An engine's fan turns on a fixed spindle that must be held to a flat cast face and moved upright to tension its belt: 30 mm up and 36 mm down from the middle setting. The face has four M16 threads at the corners of a 106 mm square centred on the spindle, for bolts with hardened washers 45 mm across and 6 mm thick; the spindle ends in a 59.8 mm spigot, 12 mm long, behind an 82.55 mm shoulder, and an upright M12 jacking screw pushes up from below, 125 mm to one side of the axis, its tip level with that axis. Belt pull is about 4 kN downward, 150 mm in front of the face, and the 42 kg fan hangs 370 mm in front; 100 are needed a year.

Belt and fan together put about 0.75 kN m on the joint, or some 3.5 kN on each upper bolt, so I use 15.88 mm mild steel plate. It is laser cut in one pass, slots included, and needs no machining.

A 60 mm hole centres the spigot, which is then welded. Four upright slots, 17.5 wide and 66 between end centres, sit 3 mm above the bolt square, which gives exactly 30 up and 36 down. The body is 190 × 232, leaving 21 mm beyond the slot ends.

An ear reaches 145 mm from the axis, with its underside level with the axis for the jacking screw. Even counted as only 50 deep, it sees 5,000 × 30 / 6,617 = 23 MPa.

The full travel needs a neck on the spindle. Plain M16 heads clear the spindle's shoulder at full tension, and only just when fully lowered, but they bear on barely 3 mm at each side of a slot, so the 45 mm washers are needed, and these touch the full shoulder after 17.6 mm. With that shoulder the plate falls 12 mm short of its travel up and 18 mm short of its travel down, and to cure that in the plate, pockets over 6 mm deep would have to be milled in each one, to let the washers pass under the shoulder. A neck is simpler, so I ask the spindle's designer to turn the shoulder down to 64 mm over the first 18 mm in front of the plate, and I keep the slots at their full length to suit. The washers then clear the neck by 1.2 mm when fully lowered, and it sees 750,000 / 25,700 = 29 MPa.

That leaves no room for weld in front, so the spigot is welded from behind, round the 3.88 mm deep recess that it leaves in its hole, with the weld kept below the face that meets the casting. Even counted as only 2.5 mm thick, this weld sees 750,000 / 7,070 = 106 MPa.

CAD program (CadQuery, mm):

```python
"""Spindle plate, in its middle setting: y = z = 0 is the spindle's axis, z is up, and the plate lies on the -x side of the cast face."""

import cadquery as cq

SLAB = 15.88
CLEAR = {4: 4.5, 5: 5.5, 6: 6.6, 8: 9, 10: 11, 12: 13.5, 16: 17.5, 20: 22}
NOSE_X = -1780  # the cast face that the plate is bolted to
TAKE_UP = 30
LET_DOWN = 36
SPINDLE_BOLTS = (150, 4)
SPINDLE_PLATE = (190, 166)
SPINDLE_SPIGOT = (60, 12)
JACK_EAR = (-145, 50)

half, low, high, (tip, top) = SPINDLE_PLATE[0] / 2, -SPINDLE_PLATE[1] / 2 - TAKE_UP, SPINDLE_PLATE[1] / 2 + LET_DOWN, JACK_EAR
nose = cq.Workplane("YZ", origin=(NOSE_X, 0, 0))

blank = (
    nose.polyline([(-half, low), (half, low), (half, high), (-half, high), (tip, top), (tip, 0), (-half, 0)])
    .close()
    .extrude(-SLAB)
    .edges("|X").filter(lambda e: abs(e.Center().z) > 1).fillet(15)
    .edges("|X").filter(lambda e: abs(e.Center().z) < 0.01).fillet(8)
)

spigot = nose.circle(SPINDLE_SPIGOT[0] / 2).extrude(-SLAB)
slots = (
    nose.center(0, (LET_DOWN - TAKE_UP) / 2)
    .polarArray(SPINDLE_BOLTS[0] / 2, 180 / SPINDLE_BOLTS[1], 360, SPINDLE_BOLTS[1], rotate=False)
    .slot2D(LET_DOWN + TAKE_UP + CLEAR[16], CLEAR[16], 90)
    .extrude(-SLAB)
)

result = blank.cut(spigot).cut(slots)
```
